Please design the housing of a small double-acting air cylinder, 20,000 a year. Distances run forward from its rear face.

- Piston: Ø11.94, rear face at 3.2 mm when retracted. Its seal works between 5.4 and 12.3 mm. Its bumper strikes the closed end at 2.5 mm.
- Front bumper: 13.3 to 14.1 mm. Air must enter beside it and behind the retracted piston.
- End collar: Ø11.92 spigot from 14.1 mm, O-ring at 16.9 mm, then a 20° cone, Ø12 at 17.9 mm, and a Ø12.9 flange ending at 20 mm. A stock 0.94 mm ring for a 13 mm bore holds it against 340 N.
- Seals measure up to Ø12.55 before entry.
- Two M5 × 0.8 fittings on one side, at 5 and 14.5 mm; studs enter 3.5 mm.
- Two M3 socket screws at opposite corners of a 15.5 mm square, heads sunk at either end.
- 10 bar, proof 15. Within 28 × 28 × 25 mm and 25 g.

The section is constant, so I extrude it in 6063-T6, saw it to 22 mm and machine the rest. Hard anodising gives the honed 12 mm bore its wearing surface.

The ports set the width. Each needs full thread to 4 mm and is 6 mm deep with tap lead and drill run-out. With a 6 mm bore radius and a 0.5 mm floor, half the width is 12.5 mm. The floor is 0.4 mm at the hone relief: 0.75 × 1.5 × 2.1² / 0.4² = 31 MPa at proof pressure. Only 1 mm airways pass through it, clear of the piston seal's path.

The mouth is 13 mm, and a 20° cone leads the seals into the bore and seats the collar. The ring groove is 13.6 × 1.1 mm. Its 0.9 mm lip carries 340 N at about 10 MPa in shear.

Troughs in the three faces without ports take out 4.2 g, leaving about 23 g. Counterbores of 6.5 × 3.5 mm at both ends sink the M3 heads.

The part in CadQuery (millimetres):

```python
"""Body."""

from math import radians, tan
import cadquery as cq

BORE = 12
STROKE = 5  # +1.0 / 0
TRAVEL = STROKE + 0.3  # so that bumpers and seats at their limits still give the stroke
M5, M5_PITCH, M5_TAP_DRILL = 5, 0.8, 4.2  # ISO 261 coarse thread of both ports
EDGE = 0.15  # broken edges
LEAD_IN = 0.3  # chamfers where one piece enters another
SIDE = 25
LENGTH = 22
CORNER_CIRCLE = 32
TROUGH_TOP, TROUGH_FLOOR, TROUGH_DEPTH = 12, 7, 2.5
TROUGH_SIDES = (90, 180, 270)
PROFILE_R = 0.4
REAR_WALL = 2.5
REAR_RECESS_D, REAR_RECESS_DEPTH = 12, 0.7
MOUTH_D, MOUTH_DEPTH = 13, 2.7
CONE_ANGLE = 20  # from mouth to bore without a step: it leads the seals in and seats the collar
RELIEF_D, RELIEF_W = 12.2, 1.1  # run-out for the hone at the bore's floor
RING_LIP = 0.9  # DIN 472 edge margin
RING_GROOVE_D, RING_GROOVE_W = 13.6, 1.1  # DIN 472 groove for a 13 mm bore
MOUNT_PITCH, MOUNT_D = 15.5, 3.5  # two through holes on one diagonal
MOUNT_SINK_D, MOUNT_SINK_DEPTH = 6.5, 3.5  # for ISO 4762 M3 heads at either end
MOUNT_HOLES = [(way * MOUNT_PITCH / 2, way * MOUNT_PITCH / 2) for way in (1, -1)]
REAR_PORT_AT, FRONT_PORT_AT = 5, LENGTH - 7.5
PORT_THREAD = 4  # full thread, for M5 x 0.8 fittings whose 4 mm stud enters 3.5 through its gasket
PORT_TAPPED = PORT_THREAD + M5_PITCH  # with the lead of a short-chamfer bottoming tap
PORT_DEPTH = PORT_TAPPED + 1.5 * M5_PITCH
PORT_SINK_D = 5.6
AIRWAY_D = 1
PORTS = (REAR_PORT_AT, FRONT_PORT_AT)
FRONT_BUMPER_PROUD = 0.8
REAR_BUMPER_PROUD = 0.7
PISTON_LENGTH = 4.8
PISTON_AT = REAR_WALL + REAR_BUMPER_PROUD
FRONT_BUMPER_AT = PISTON_AT + PISTON_LENGTH + TRAVEL
COLLAR_AT = FRONT_BUMPER_AT + FRONT_BUMPER_PROUD
CONE_RUN = 0.5 / tan(radians(CONE_ANGLE))  # length for each millimetre of diameter
CONE_TO = LENGTH - MOUTH_DEPTH
CONE_FROM = CONE_TO - (MOUTH_D - BORE) * CONE_RUN
AIRWAYS = (PISTON_AT + LEAD_IN, COLLAR_AT - FRONT_BUMPER_PROUD / 2)  # behind the piston and beside the front bumper
RING_AT = LENGTH - RING_LIP - RING_GROOVE_W


def extrusion():
    """The extrusion, with its troughs and rounded corners."""
    blank = cq.Workplane("XY").rect(SIDE, SIDE).extrude(LENGTH)
    blank = blank.intersect(cq.Workplane("XY").circle(CORNER_CIRCLE / 2).extrude(LENGTH))
    face, floor = SIDE / 2, SIDE / 2 - TROUGH_DEPTH
    trough = (
        cq.Workplane("XY")
        .polyline([(face, TROUGH_TOP / 2), (floor, TROUGH_FLOOR / 2), (floor, -TROUGH_FLOOR / 2), (face, -TROUGH_TOP / 2)])
        .close()
        .extrude(LENGTH)
    )
    for angle in TROUGH_SIDES:
        blank = blank.cut(trough.rotate((0, 0, 0), (0, 0, 1), angle))
    return blank.edges("|Z").fillet(PROFILE_R)


def turned(*corners):
    """A closed outline of (diameter, z) corners, revolved about z."""
    return (
        cq.Workplane("XZ")
        .polyline([(d / 2, z) for d, z in corners])
        .close()
        .revolve(360, (0, 0, 0), (0, 1, 0))
    )


def plain_bore(diameter, start, width):
    """A plain bore, to cut."""
    return cq.Workplane("XY", origin=(0, 0, start)).circle(diameter / 2).extrude(width)


port_face = cq.Workplane("YZ", origin=(SIDE / 2, 0, 0))
body = extrusion()

# blind bore with its cone, mouth and relief; rear recess
body = (
    body.cut(turned((0, REAR_WALL), (BORE, REAR_WALL), (BORE, CONE_FROM), (MOUTH_D, CONE_TO),
                    (MOUTH_D, LENGTH - LEAD_IN), (MOUTH_D + 2 * LEAD_IN, LENGTH), (0, LENGTH)))
    .cut(plain_bore(RELIEF_D, REAR_WALL, RELIEF_W))
    .cut(plain_bore(REAR_RECESS_D, 0, REAR_RECESS_DEPTH))
)

# ring groove; the edge that the seals meet on their way in is broken
body = body.cut(turned((0, RING_AT - EDGE), (MOUTH_D, RING_AT - EDGE), (MOUTH_D + 2 * EDGE, RING_AT), (RING_GROOVE_D, RING_AT),
                       (RING_GROOVE_D, LENGTH - RING_LIP), (0, LENGTH - RING_LIP)))

# mounting holes, counterbored from both ends
body = (
    body.copyWorkplane(cq.Workplane("XY", origin=(0, 0, LENGTH)))
    .pushPoints(MOUNT_HOLES)
    .cboreHole(MOUNT_D, MOUNT_SINK_D, MOUNT_SINK_DEPTH)
)
body = body.cut(cq.Workplane("XY").pushPoints(MOUNT_HOLES).circle(MOUNT_SINK_D / 2).extrude(MOUNT_SINK_DEPTH))

# ports, and the airways from their floors into the bore
port_points = [(0, z) for z in PORTS]
body = body.copyWorkplane(port_face).pushPoints(port_points).hole(M5_TAP_DRILL, PORT_DEPTH)
body = body.copyWorkplane(port_face).pushPoints(port_points).cskHole(M5, PORT_SINK_D, 90, PORT_TAPPED)
body = body.copyWorkplane(port_face).pushPoints([(0, z) for z in AIRWAYS]).hole(AIRWAY_D, SIDE / 2)

result = body
```
